This beam carries one guide rail of a floor track along its whole 4,260 mm and is welded into the frame. From its near end, legs 100 mm square stand under it at 330, 1,530, 2,730 and 3,930 mm, and cross members 100 mm high meet its left side; both ends are closed by welded plugs. A rail pad 50 mm wide lies on its top face in a 2 mm bed of poured resin, held by M6 screws on the centre line at 70 mm and every 160 mm to 1,990, at 2,070 and 2,230, and from 2,310 every 160 mm to 4,230. Three carriages run along it and each puts 870 N on it at any point; two of them can close to 510 mm between centres. It should sag less than 0.1 mm between legs. Its right side offers spare threads: M8 at 18 and 78 mm, 33 mm above and below mid-height, and M4 every 500 mm from 110 mm, 25 mm above mid-height. Indoor use, 40 a year.

The sag limit and the M6 threads settle the section. I take S235 square tube, 100 x 100 x 5, sawn to 4,260 mm. It matches the height of the cross members and the width of the legs, so the faces lie flush. Where a wall of theirs ends over the beam's 10 mm rounded corner, the groove is filled with a flare weld; the other welds are fillets. With I of 2.7 x 10⁶ mm⁴ and 1,200 mm between legs, 870 N gives FL³/48EI = 0.06 mm. Two carriages 510 mm apart in one bay stand 345 mm from the legs at worst, and Fa(3L² - 4a²)/24EI gives 0.085 mm, still within the limit.

The 5 mm wall also holds five turns of an M6 thread, so the 28 pad screws need no nuts inside a closed tube. A 3 mm wall would hold three.

A 6 mm vent in the underside at mid-length lets air out while the ends are welded shut. The right side has four M8 threads near the near end and a row of nine M4 threads, 500 mm apart. All threads are cut after welding, when the beam has stopped moving; then it is painted with the frame, with the threads and the 50 mm strip under the pad masked, as the resin must bed on bare steel.

The model, in OpenSCAD:

```openscad
// Right beam.

$fn = 96;

UP = [0, 0, 0];  // rotations that point a hole's z axis the given way
DOWN = [180, 0, 0];
LEFT = [0, -90, 0];
LENGTH = 4260;
TUBE = 100;
TUBE_CORNER = 10;
TUBE_WALL = 5;
BEAM_Z = 270;
VENT = 6;
SPARE_YS = [18, 78];
SPARE_ROWS = 66;
SIDE_HOLE_Y = 110;
SIDE_HOLE_PITCH = 500;
SIDE_HOLE_Z = 295;
RAIL_PITCH = 80;
PAD_SPLIT = 2150;
PAD_SCREW_YS = concat(
    [for (y = [PAD_SPLIT % (2 * RAIL_PITCH) : 2 * RAIL_PITCH : LENGTH - 1]) if (y != PAD_SPLIT) y],
    [PAD_SPLIT - RAIL_PITCH, PAD_SPLIT + RAIL_PITCH]);  // under the rails
eps = 0.01;

function pair(pitch) = [-pitch / 2, pitch / 2];

module drill(points, into, d, depth) {
    for (point = points)
        translate(point)
            rotate(into)
                translate([0, 0, -eps])
                    cylinder(d = d, h = depth + 2 * eps);
}

module rounded_square(size, corner) {
    offset(r = corner)
        square(size - 2 * corner, center = true);
}

module square_tube(length, size = TUBE, wall = TUBE_WALL, corner = TUBE_CORNER) {
    rotate([-90, 0, 0])
        linear_extrude(length)
            difference() {
                rounded_square(size, corner);
                rounded_square(size - 2 * wall, corner - wall);
            }
}

module beam_vent() {
    drill([[0, LENGTH / 2, -TUBE / 2]], UP, VENT, TUBE_WALL);
}

module beam_pad_holes() {
    drill([for (y = PAD_SCREW_YS) [0, y, TUBE / 2]], DOWN, 6, TUBE_WALL);
}

module right_beam_holes() {
    beam_vent();
    beam_pad_holes();
    drill([for (y = SPARE_YS, z = pair(SPARE_ROWS)) [TUBE / 2, y, z]], LEFT, 8, TUBE_WALL);
    drill([for (y = [SIDE_HOLE_Y : SIDE_HOLE_PITCH : LENGTH - 1]) [TUBE / 2, y, SIDE_HOLE_Z - BEAM_Z]],
          LEFT, 4, TUBE_WALL);
}

difference() {
    square_tube(LENGTH);
    right_beam_holes();
}
```
